- Seals the plastic lid of a robot joint against dust and splashing water (IP54).
- The housing is a round barrel, 151 mm outside and about 144.6 mm inside, cut off by a plane tilted 18° from square. The gasket lies on this cut face.
- At two short places the wall is only about 2 mm wide, measured inward from the outside.
- The lid's face stands parallel to the cut, 2 mm away. Stops inside the joint set this gap, not the gasket.
- A skirt on the lid passes outside the barrel with 0.2 mm of play, so nothing may stick out there.
- Three M3 screws pull the thin lid down, so the gasket must yield easily.
- The lid comes off at repairs, and the gasket should stay on the housing.
- Yearly need: 10,000.

A round barrel cut at 18° shows an ellipse, longer by 1 / cos 18° = 1.05. The gasket follows it: 158.6 x 150.8 mm outside and 152.3 x 144.8 mm inside. Its outer edge stays 0.1 mm inside the barrel's, clear of the skirt. Where the wall thins, the inner part overhangs, and the outer 1.9 mm still seals.

Closed-cell foam, 3 mm thick, is squeezed to the 2 mm gap. A third of its height takes up the unevenness of casting and lid, and the load stays low enough for three small screws. Solid rubber squeezed as far would bow the lid between them.

The ring is flat with plain edges, so a steel-rule die cuts it from sheet in one stroke. The sheet is self-adhesive, which keeps the gasket on the housing when the lid is lifted.

CAD program (FreeCAD, mm):

```python
"""Large lid gasket."""

import math
import FreeCAD as App
import Part
from FreeCAD import Vector

GASKET_T = 3

r = 75.5
slant = 18

stretch = 1 / math.cos(math.radians(slant))


def oval(minor_r):
    edge = Part.Ellipse(Vector(0, 0, 0), minor_r * stretch, minor_r).toShape()
    return Part.Face(Part.Wire([edge])).extrude(Vector(0, 0, GASKET_T))


piece = oval(r - 0.1).cut(oval(r - 3.1))

result = piece
Part.show(result)
```
